A quadcopter's left front arm folds at a hinge; this piece ties the hinge to the frame. Distances run inboard from the hinge's meeting faces, along the arm's axis.

- The hinge's plug is 34.9 mm square with 4.5 mm corners and reaches from 26 to 56 mm. It has M4 threads above and below at 32 and 50 mm, 11.5 mm either side of the axis.
- A 40 x 40 mm frame beam meets the rear flank. Its axis crosses that flank at 191 mm; the arm is swept 40° forward from square to it.
- From below: an aerial's M4 stud at 76; an M3 deck screw at 140, 8 forward; a leg socket's 9.9 mm spigot at 180, 7 aft.
- Cables from the hinge's 24 mm bore leave at the inboard end. Others enter there and turn into the beam through a grommet made for a 30 mm hole.
- The rotor lifts 147 N, 313 mm outboard of the datum.
- 600 a year, outdoors among farm chemicals.

The beam is 40 mm square and the plug nearly 35, so a 40 x 40 x 3 mm box in 6061-T6 suits both and leaves room for cables. Its inboard end is mitred parallel to the beam, 2 mm past the beam's inner side, and stays open for the looms.

The raw bore is 34 mm. After welding, a seat 35 mm square and 31 mm deep is milled into the mouth, leaving 2.5 mm of wall and 0.1 mm of play. Cutting it last keeps weld distortion out of the arm's direction. A small lead-in helps the plug enter.

The 30 mm cable hole and the 10 mm leg seat are made before welding, while they can be reached. They overlap along the length and form the most stressed section: 147 x 0.493 = 72 N m over about 4.1 cm³ gives 18 MPa, low even for welded 6061.

The model, in build123d:

```python
"""Left front root."""

import math
from collections import namedtuple
from build123d import *

M3 = 3
CLEAR4 = 4.5
SINK_D = 7.4
PITCH = {3: 0.5, 4: 0.7, 5: 0.8, 6: 1}
DOWN = (0, 0, -1)
FORE = (0, -1, 0)
SIDES = (-1, 1)
ROTOR_X, ROTOR_Y, ARM_Z = 515, 457, 371
FRONT, REAR = -1, 1
SWEEP = {FRONT: 40, REAR: 28}
REACH = {FRONT: 313, REAR: 358}
BOX, BOX_WALL, BOX_R = 40, 3, 1  # the wall takes one diameter of M3 thread
BEAM_X = 142
FRAME_LOW = ARM_Z - BOX / 2
ROOT_IN = 120
BEAM_WAY = 30
ROOT_DECK_HOLE = {FRONT: (-140, -8), REAR: (-72, -8)}
ANTENNA_AT = 389
ANTENNA_STUD = 4
ROOT_END = -26
POCKET_W, POCKET_R, POCKET_END, POCKET_LEAD = 35, 4.2, -57, 0.5  # the plug's seat is milled into the root after welding
PLUG_SCREWS = [(x, y) for x in (-32, -50) for y in (-11.5, 11.5)]
LEG_Y = {FRONT: -135, REAR: 215}
STUB_SEAT = 10


def outline(points, radius=0):
    """A flat face through corners (x, y) or (x, y, radius)."""
    face = Face(Wire.make_polygon([p[:2] for p in points]))
    for p in points:
        if r := (p[2] if len(p) > 2 else radius):
            face = face.fillet_2d(r, [face.vertices().sort_by_distance((*p[:2], 0))[0]])
    return face if face.normal_at().Z > 0 else -face


def slab(face, low, high, on=Plane.XY, mode=Mode.ADD, taper=0):
    """Extrudes a flat face between two heights over a plane."""
    return extrude(on.offset(low) * face, abs(high - low), dir=on.z_dir * math.copysign(1, high - low), taper=taper, mode=mode)


Hole = namedtuple("Hole", "at along d depth kind", defaults=[""])  # kind: tap, blind (tapped), stop (plain, to a depth), ream, sink, clinch


def drill(holes):
    tools = []
    for at, along, d, depth, kind in (Hole(*h) for h in holes):
        mouth = Plane(at, z_dir=along)
        tools.append(Solid.make_cylinder(d / 2, depth, mouth))
        if kind == "blind":
            tools.append(Solid.make_cylinder((d - PITCH[d]) / 2, depth + 2 * PITCH[d], mouth))
        if kind == "sink":
            tools.append(Solid.make_cone(SINK_D / 2, d / 2, (SINK_D - d) / 2, mouth))
    add(tools, mode=Mode.SUBTRACT)


def oblong(width, depth, radius=0, x=0, y=0):
    """A rectangle with round corners."""
    return outline([(x + i * width / 2, y + j * depth / 2) for i, j in ((-1, -1), (1, -1), (1, 1), (-1, 1))], radius)


def polar(radius, angle):
    return radius * math.cos(math.radians(angle)), radius * math.sin(math.radians(angle))


def point(place, x=0, y=0, z=0):
    """Where a point of a placed piece lies in the product."""
    return list((place * Pos(x, y, z)).position)


def rotor_place(side, end):
    """On the arm's axis under the rotor, x outward."""
    return Location((side * ROTOR_X, end * ROTOR_Y, ARM_Z), (0, 0, end * SWEEP[end] if side > 0 else 180 - end * SWEEP[end]))


def hinge_place(side, end):
    """Between the hinge's faces, x outward, y toward the pin."""
    return rotor_place(side, end) * Location((-REACH[end], 0, 0), (0 if side * end < 0 else 180, 0, 0))


def box_section(width=BOX):
    return (oblong(width, BOX, BOX_R) - oblong(width - 2 * BOX_WALL, BOX - 2 * BOX_WALL)).face()


def along_root(end, x, y):
    """How far from the hinge a line of the root, y off its axis, comes to x from the aircraft's middle."""
    across, aside = polar(1, SWEEP[end])
    return REACH[end] + (x - ROTOR_X - y * aside) / across


def root_ways(end, side=0):
    """Drilled before welding: the cable way into the beam, and in front the seat of the leg socket's spigot."""
    h = BOX / 2
    seats = [Hole(point(hinge_place(side, end).inverse(), side * BEAM_X, LEG_Y[end], FRAME_LOW), (0, 0, side), STUB_SEAT, 4)] if side else []
    return [Hole((along_root(end, BEAM_X, h), h, 0), FORE, BEAM_WAY, 4), *seats]


def root_holes(end, side=0):
    h = BOX / 2
    holes = [Hole((x, y, h), DOWN, CLEAR4, BOX) for x, y in PLUG_SCREWS]
    holes += [Hole((*ROOT_DECK_HOLE[end], -s * h), (0, 0, s), M3, 4, "tap") for s in ([side] if side else SIDES)]
    return holes + [Hole((REACH[end] - ANTENNA_AT, 0, -side * h), (0, 0, side), ANTENNA_STUD, 4, "tap")] * bool(side)


end = FRONT
side = 1

with BuildPart() as tube:
    slab(box_section(), -240, ROOT_END, Plane.YZ)
    slab(outline([(0, -BOX), (0, BOX), *((along_root(end, ROOT_IN, y), y) for y in (BOX, -BOX))]), -BOX, BOX, mode=Mode.INTERSECT)
    slab(oblong(POCKET_W, POCKET_W, POCKET_R), POCKET_END, ROOT_END, Plane.YZ, Mode.SUBTRACT)
    slab(oblong(POCKET_W + 2 * POCKET_LEAD, POCKET_W + 2 * POCKET_LEAD, POCKET_R + POCKET_LEAD), ROOT_END, ROOT_END - 2 * POCKET_LEAD - 0.2, Plane.YZ, Mode.SUBTRACT, taper=45)
    drill(root_ways(end, side) + root_holes(end, side))

result = tube.part
```
